On a warehouse robot, a coil spring presses each drive wheel to the floor. Its lower end needs a carrier on the arm that holds the wheel.

Measured from the spring's vertical axis:

- The arm is a 20 mm mild steel plate; its flat, upright face stands 17 mm away.
- The spring stands on a turned seat with a 28 mm flange. Below the flange, a spigot of 18.04 mm diameter and 6 mm length must sit tight in the carrier.
- An 8 mm stud runs down the axis and must stay free while the arm swings 3° each way.
- The spring presses down with 670 N at rest and 830 N at the end of the swing.
- Dry indoor use with grit. 600 a year, for left and right arms.

A flat lug welded to the arm's face is enough: 830 N at 17 mm is 14 N m. With a width of 28 mm and a thickness of 10 mm, the root sees 14,100/(28 x 10²/6) = 30 MPa.

The width matches the seat's flange, and the free end is a half circle about the same axis, so the flange is carried all round. S235 welds to the arm without trouble. The 10 mm also gives the 6 mm spigot its full length with room below.

The blank is laser cut without the hole, which is drilled and reamed to 18 mm after welding, because heat would spoil a press fit of 0.04 mm. The lug is symmetrical and fits either arm.

The model, in FreeCAD:

```python
"""Spring lug."""

import FreeCAD as App
import Part
from FreeCAD import Vector

ARM_T = 20
SPRING_IN = 27
SPRING_D = 28
LUG_T = 10
LUG_HOLE = 18

r = SPRING_D / 2
length = SPRING_IN - ARM_T / 2

round_end = Part.Arc(Vector(0, r, 0), Vector(-r, 0, 0), Vector(0, -r, 0)).toShape()
straight = Part.makePolygon([
    Vector(0, -r, 0),
    Vector(length, -r, 0),
    Vector(length, r, 0),
    Vector(0, r, 0),
])
profile = Part.Face(Part.Wire([round_end] + straight.Edges))

lug = profile.extrude(Vector(0, 0, LUG_T))
lug = lug.cut(Part.makeCylinder(LUG_HOLE / 2, LUG_T))

result = lug
Part.show(result)
```
